While a circuit breaker's contacts are closed, this lever must hold a small pawl lifted so that a second closing order does nothing; 20,000 a year. It turns on an 8 mm pin in a steel frame plate, and from that pivot, rearward and upward positive, the shaft that closes the contacts lies at (34, 8) and carries a 4 mm pin whose tip, at 22 mm radius, swings from −165° to −110° as they close. The pawl's flat underside lies 11 mm above the pivot, from 7 to 21 mm ahead of it, is sprung down with a few newtons, and has to rise at least 4 mm; the swinging pin covers 1 to 5 mm from the frame plate's face, and the pawl 1.3 to 5.3 mm.

The forces are a few newtons, so a 4 mm mild steel blank, zinc-plated, is ample. Set 0.2 mm off the frame plate, it overlaps both the pin and the pawl.

The lever works like a seesaw. Its front tip, rounded to 3.5 mm, rests under the pawl 16 mm ahead of the pivot. Its tail runs back under the swinging pin. As the contacts close, the pin wedges the tail down by 19°, and the tip rises 4.8 mm.

The tail's upper edge is the shape that matters. I place it where the pin's corner lies at the start, partway and just past the end of the swing, with the lever turned in proportion, and draw an arc through the three points. The pawl therefore rises steadily. The tail is about 6 mm deep behind that edge.

An 8.2 mm hole in a 14 mm eye lets the lever fall back freely.

CAD program (CadQuery, mm):

```python
"""Closing lock."""

import math
import cadquery as cq

O = (0, 0)


def polar(centre, radius, angle):
    return centre[0] + radius * math.cos(math.radians(angle)), centre[1] + radius * math.sin(math.radians(angle))


def bearing(a, b):
    return math.degrees(math.atan2(b[1] - a[1], b[0] - a[0]))


def rel(point, origin):
    return point[0] - origin[0], point[1] - origin[1]


def carried(point, origin, angle):
    """Where a point of a lever lies, with the lever's pivot at origin and turned by angle."""
    return polar(origin, math.hypot(*point), bearing(O, point) + angle)


PLATE_T = 4
PIN_RUN = 8.2
ANCHOR_D = 4  # diameter of the driver pin, which swings with the shaft
POLE_SHAFT = (106, 238)
PAWL_TAIL_R = 3.5
CLAW_SOLE = 241
DRIVER_R = 22
LOCK_DRIVER = -165
POLE_SWING = 55.4
LOCK_PIVOT, LOCK_TIP, LOCK_SWING = (72, 230), (56, CLAW_SOLE - PAWL_TAIL_R), 19


def driver_corner(angle, swing, pivot, turn, side):
    """An edge of a driver pin's tip with the pole shaft swung so far, as seen from a lever that has made its turn."""
    return carried(rel(carried((DRIVER_R, side * 0.4 * ANCHOR_D), POLE_SHAFT, angle + swing), pivot), O, -turn)


# the arm that the driver pin runs along, drawn from the lock's pivot
ramp = [driver_corner(LOCK_DRIVER, f * POLE_SWING, LOCK_PIVOT, -f * LOCK_SWING, 1) for f in (0, 0.6, 1.08)]
back = [polar(point, 6, angle) for point, angle in zip(ramp, (230, 255, 280))]
arm = (
    cq.Workplane("XY")
    .moveTo(*ramp[0])
    .threePointArc(ramp[1], ramp[2])
    .lineTo(*back[2])
    .threePointArc(back[1], back[0])
    .lineTo(0, -5)
    .lineTo(0, 5)
    .close()
    .extrude(PLATE_T)
)

# the front arm (named tail here), which lifts the pawl; its sides are tangent to the round tip and to a circle of radius 5 at the pivot
tip = rel(LOCK_TIP, LOCK_PIVOT)
along = bearing(O, tip)
spread = math.degrees(math.acos((5 - PAWL_TAIL_R) / math.hypot(*tip)))
tail = (
    cq.Workplane("XY")
    .moveTo(*polar(O, 5, along - spread))
    .lineTo(*polar(tip, PAWL_TAIL_R, along - spread))
    .threePointArc(polar(tip, PAWL_TAIL_R, along), polar(tip, PAWL_TAIL_R, along + spread))
    .lineTo(*polar(O, 5, along + spread))
    .close()
    .extrude(PLATE_T)
)

result = (
    cq.Workplane("XY")
    .circle(14 / 2)
    .extrude(PLATE_T)
    .union(arm)
    .union(tail)
    .faces(">Z")
    .workplane(origin=(0, 0, 0))
    .hole(PIN_RUN)
)
```
